Cables and an air hose pass through the middle of a robot's forearm joint, whose gears run in grease. This part keeps the two apart. It is fixed to the joint's output flange, turns with it through ±180°, and is centred in a 42 mm bore there, with an O-ring at the bore's mouth. Four M4 threads lie on a 56 mm circle round that bore.

Taking the flange's face as zero, a fixed lip seal for a 40 mm shaft sits 110 to 117 mm behind it. Between the two, a hollow gear shaft with a 44 mm bore spins round the part at up to about 2,300 rpm and must not touch it. The leads need a clear passage 28 mm across as they twist. 300 a year.

A seal lip needs a smooth, round track that runs true to the pilot. I therefore turn the sleeve from C45 hollow bar and finish the pilot and the track in one chucking.

The outside is 40 mm, set by the seal, which leaves 2 mm all round to the spinning shaft. The bore is 34 mm: the 28 mm of leads pass with 3 mm to spare on each side, and a 3 mm wall remains.

The sleeve reaches 123 mm behind the flange face, 6 mm past the seal. Its last 4.5 mm taper by 1.5 mm on the radius, so that the end opens the lip instead of cutting it during assembly. The pilot is 41.96 mm across and 12 mm long, 0.04 under its bore.

A flange 70 mm across and 5 mm thick takes the four screws through 4.5 mm holes and presses on the O-ring.

The part in build123d (millimetres):

```python
"""Cable sleeve."""

import math
from functools import cache
from typing import NamedTuple
from build123d import *

PLAY = 0.04  # off the shaft, in a spigot or running fit
LEAD = 0.5  # lead-in chamfers


class Thread(NamedTuple):
    pitch: float
    core: float
    clear: float
    head: float
    sink: float  # counterbore
    key: float


M = {3: Thread(0.5, 2.5, 3.4, 5.5, 6.5, 2.5), 4: Thread(0.7, 3.3, 4.5, 7, 8, 3), 5: Thread(0.8, 4.2, 5.5, 8.5, 10, 4),
     6: Thread(1, 5, 6.6, 10, 11, 5), 8: Thread(1.25, 6.8, 9, 13, 15, 6), 10: Thread(1.5, 8.5, 11, 16, 18, 8),
     12: Thread(1.75, 10.2, 13.5, 18, 20, 10), 16: Thread(2, 14, 17.5, 24, 32, 14)}


def on(way, x=0, y=0, z=0):
    """The plane through a point that faces along an axis, such as "-Y"."""
    normal = [(1 if way[0] == "+" else -1) * (way[1] == k) for k in "XYZ"]
    return Plane((x, y, z), x_dir=(0, 1, 0) if way[1] == "X" else (1, 0, 0), z_dir=normal)


def polar(radius, angle):
    return radius * math.cos(math.radians(angle)), radius * math.sin(math.radians(angle))


def ring(pcd, count, first=None):
    """A bolt circle; the first hole lies half a step off the x axis unless its angle is given."""
    return [polar(pcd / 2, (180 / count if first is None else first) + 360 * k / count) for k in range(count)]


SPIGOT = 4  # how deep the sleeve's seat lies in the front of the output flange
J4_MOTOR_X = 62
SLEEVE_D, SLEEVE_BORE, SLEEVE_FLANGE, SLEEVE_FLANGE_T, SLEEVE_HOLES = 40, 34, 70, 5, ring(56, 4)
ROOT_X = 186
CUTS = []
DOWN = (Align.CENTER, Align.CENTER, Align.MAX)


def note(kind, name, at, **sizes):
    CUTS.append(dict(kind=kind, name=name, at=at, **sizes))


def sunk(at, points, d, depth, above=0):
    with Locations(at.offset(above)), Locations(*points):
        Cylinder(d / 2, depth + above, align=DOWN, mode=Mode.SUBTRACT)


def drill(name, at, points, d, depth, ream=False, above=0, through=True):
    note("drill", name, at, points=points, d=d, depth=depth, ream=ream, above=above, through=through)
    sunk(at, points, d, depth, above)


def spin(profile, at=Plane.XY, mode=Mode.ADD, rounds=()):
    """Revolves (radius, height) corners about the plane's normal; rounds are (corner number, radius)."""
    with BuildSketch(Plane(at.origin, x_dir=at.x_dir, z_dir=-at.y_dir)) as half:
        Polygon(*profile, align=None)
        for k, radius in rounds:
            fillet(half.vertices().sort_by_distance(profile[k])[0], radius)
    revolve(half.sketch, Axis(at.origin, at.z_dir), mode=mode)


def turn(profile):
    """A turned shape; its corners run out along the underside and up the outside, and the outer ones are broken."""
    broken = []
    for a, b, c in zip(profile[-1:] + profile, profile, profile[1:] + profile[:1]):
        back, on_ = (Vector(a) - Vector(b)).normalized(), (Vector(c) - Vector(b)).normalized()
        outer = b[0] > 0 and on_.cross(back).Z > 0.9
        broken += [tuple(Vector(b) + way * LEAD)[:2] for way in (back, on_)] if outer else [b]
    note("turn", "profile", Plane.XY, profile=broken)
    spin(broken)


@cache
def make_cable_sleeve():
    r, pilot, hole, long = SLEEVE_D / 2, SLEEVE_D / 2 + 1 - PLAY / 2, SLEEVE_BORE / 2, ROOT_X - SPIGOT - J4_MOTOR_X + 3
    with BuildPart() as sleeve:
        turn([(hole, -long), (r - 1.5, -long), (r, 4.5 - long),  # the taper opens the seal's lip
              (r, -12), (pilot, -12), (pilot, 0), (SLEEVE_FLANGE / 2, 0), (SLEEVE_FLANGE / 2, SLEEVE_FLANGE_T), (hole, SLEEVE_FLANGE_T)])
        drill("screws", on("+Z", z=SLEEVE_FLANGE_T), SLEEVE_HOLES, M[4].clear, SLEEVE_FLANGE_T)
    return sleeve.part


result = make_cable_sleeve()
```
